- The part closes a hexacopter body from above, holds the arms down and carries the flight controller and battery strap.
- Measure from the rotor circle's centre: x left, y rear, mm, everything mirrored in x.
- M4 arm screws: (17, −113), (39.9, −136.8), (46, −86), (76.9, −74.4), (64, −46), (72.3, −14.1).
- 3 mm spacer screws: (20.5, −9.5), (50, −7), (42.9, 33.4), (43.5, 41.5), (40.6, 82.4), (39, 92), (31.5, 132.3).
- Flight controller: 45 × 45 mm M3 pattern on the datum.
- Leg nuts, 7.5 mm across, lie below at (35.5, −8.5) and (54.5, 18) and need a socket from above.
- Battery strap, up to 30 mm wide, around y = 59.
- Loads: 160 N up at a rear arm's outer screw; 240 N down in a landing, spread over the plate.
- Yearly need: 2,000. Dry outdoor use.

Fourteen spacer screws and twelve arm screws tie this plate down, so it can be thin: 1 mm of 7075-T6, routed and anodised.

The outline follows the screws and runs 304 mm from nose to tail, 177 mm at its widest. Four windows take out metal between the load paths.

Four strap slots, 32 × 3 mm, stand in pairs left and right of the middle and take a 30 mm strap. Holes of 8.5 mm over the leg nuts pass the nut's 7.5 mm flange, so a leg can be changed with this plate in place.

The arm holes are 4.2 mm with 0.3 mm chamfers on both faces to guide the screws. A small cross cut at the datum shows the centre of lift, which the user needs when balancing battery and camera. Four short slots around y = −65.5 offer a place for a mast.

CAD program (CadQuery, mm):

```python
"""Top plate."""

import math
import cadquery as cq

DIAGONAL = 550
TOP_T = 1
PIVOTS = {"front": (17, -113), "middle": (46, -86), "rear": (64, -46)}
ROTOR_BEARINGS = {"front": -60, "middle": 0, "rear": 60}
LOCK_PITCH = 33  # pivot to lock screw
FLANK = [(41, -147.5, 3), (53, -135, 3), (39, -118.5, 7), (51, -97.5, 10), (89, -81, 3), (83.5, -63.5, 3), (75, -63.5, 1.5),
         (85.5, 10.5, 6), (48, 38.5, 18), (47, 64, 120), (42.5, 89.5, 20), (43, 112, 100)]
TOP_OUTLINE = [(22, -131.5, 57), *FLANK, (26, 157.5, 36)]
BOW_WINDOW = [(10, -44.5, 13), (15, -55, 3), (36.5, -55, 3), (45, -22.5, 4), (8, -36.5, 44)]
TRIANGLE_WINDOW = [(33, -68.5, 4), (9, -77, 4), (27, -95, 4)]
TAIL_WINDOW = [(7, 39.5, 1.2), (12.5, 59.5, 50), (7, 79.5, 1.2)]
ISLAND_Y, ISLAND_SLOT_R, ISLAND_SLOT = -65.5, 12, (8, 2.5)
STRAP_SLOT_X, STRAP_SLOT_Y, STRAP_SLOT = (21.5, 28.5), 59, (32, 3)  # for a 25 or 30 mm battery strap
CROSS = (7, 1.5)  # marks the centre of lift
BOARD_PITCH = 45  # the standard 45 x 45 M3 pattern of flight controllers and power boards
ACCESS_D = 8.5  # lets a socket reach the leg nuts
LEAD_IN = 0.3  # on both mouths of the arm holes
M4_CLEAR = 4.2
M3_CLEAR = 3.2
WALL_SPAN = 41  # between its two screws
SIDE_WALLS = [((50, -7), 100), ((43.5, 41.5), 94), ((39, 92), 100.5)]  # first screw and heading, left side
CROSS_WALL_Y = -9.5
LEG_SCREWS = [(35.5, -8.5), (54.5, 18)]


def polar(radius, angle, start=(0, 0)):
    return (start[0] + radius * math.cos(math.radians(angle)), start[1] + radius * math.sin(math.radians(angle)))


def both_sides(points):
    return [*points, *((-x, *rest) for x, *rest in reversed(points) if x)]


def heading(kind, side=1):
    (x0, y0), (x1, y1) = PIVOTS[kind], polar(DIAGONAL / 2, ROTOR_BEARINGS[kind])
    return math.degrees(math.atan2(y1 - y0, side * (x1 - x0)))


def wall_places():
    """Middle and heading of each wall, a spacer under this plate with a screw at each end."""
    left = [(*polar(WALL_SPAN / 2, angle, start), angle) for start, angle in SIDE_WALLS]
    return [*left, *((-x, y, -angle) for x, y, angle in left), (0, CROSS_WALL_Y, 0)]


WALL_HOLES = [polar(end * WALL_SPAN / 2, angle, (x, y)) for x, y, angle in wall_places() for end in (-1, 1)]
ARM_HOLES = both_sides([polar(along, heading(kind), pivot) for kind, pivot in PIVOTS.items() for along in (0, LOCK_PITCH)])


def rounded(corners):
    """A closed outline inside corners (x, y, radius)."""
    points = [cq.Vector(x, y) for x, y, _ in corners]
    following = points[1:] + points[:1]
    arcs = []
    for i, (_, _, radius) in enumerate(corners):
        corner = points[i]
        back = (points[i - 1] - corner).normalized()
        ahead = (following[i] - corner).normalized()
        half = back.getAngle(ahead) / 2
        setback = radius / math.tan(half)
        middle = corner + (back + ahead).normalized() * (radius / math.sin(half) - radius)
        arcs.append([corner + back * setback, middle, corner + ahead * setback])

    # arcs too long for the side between them meet halfway, with no straight part
    for i, arc in enumerate(arcs):
        next_arc = arcs[(i + 1) % len(arcs)]
        if (next_arc[0] - arc[2]).dot(following[i] - points[i]) <= 0:
            arc[2] = next_arc[0] = (arc[2] + next_arc[0]) * 0.5

    outline = cq.Workplane("XY").moveTo(arcs[0][0].x, arcs[0][0].y)
    for i, (start, middle, end) in enumerate(arcs):
        if i and (start - arcs[i - 1][2]).Length > 1e-6:
            outline = outline.lineTo(start.x, start.y)
        outline = outline.threePointArc((middle.x, middle.y), (end.x, end.y))
    return outline.close()


def board_holes(y):
    return [(i * BOARD_PITCH / 2, y + k * BOARD_PITCH / 2) for i in (-1, 1) for k in (-1, 1)]


def top_plate_holes():
    """Diameter: places."""
    return {M3_CLEAR: WALL_HOLES + board_holes(0), M4_CLEAR: ARM_HOLES, ACCESS_D: both_sides(LEG_SCREWS)}


def arm_hole_mouths(plate):
    return plate.edges("%CIRCLE").filter(lambda edge: math.isclose(edge.radius(), M4_CLEAR / 2))


outline = rounded(both_sides(TOP_OUTLINE))
windows = [rounded(both_sides(BOW_WINDOW)), rounded(both_sides(TAIL_WINDOW)), rounded(TRIANGLE_WINDOW), rounded(both_sides(TRIANGLE_WINDOW)[3:])]

plate = outline.extrude(TOP_T)
for window in windows:
    plate = plate.cut(window.extrude(TOP_T))

island_slots = (
    cq.Workplane("XY", origin=(0, ISLAND_Y, 0))
    .polarArray(ISLAND_SLOT_R, 0, 360, 4)
    .slot2D(*ISLAND_SLOT)
    .extrude(TOP_T)
)
strap_slots = (
    cq.Workplane("XY")
    .pushPoints(both_sides([(x, STRAP_SLOT_Y) for x in STRAP_SLOT_X]))
    .slot2D(*STRAP_SLOT, angle=90)
    .extrude(TOP_T)
)
plate = plate.cut(island_slots).cut(strap_slots)
for angle in (0, 90):
    plate = plate.cut(cq.Workplane("XY").slot2D(*CROSS, angle=angle).extrude(TOP_T))

for d, places in top_plate_holes().items():
    plate = plate.cut(cq.Workplane("XY").pushPoints(places).circle(d / 2).extrude(TOP_T))
plate = arm_hole_mouths(plate).chamfer(LEAD_IN)

result = plate
```
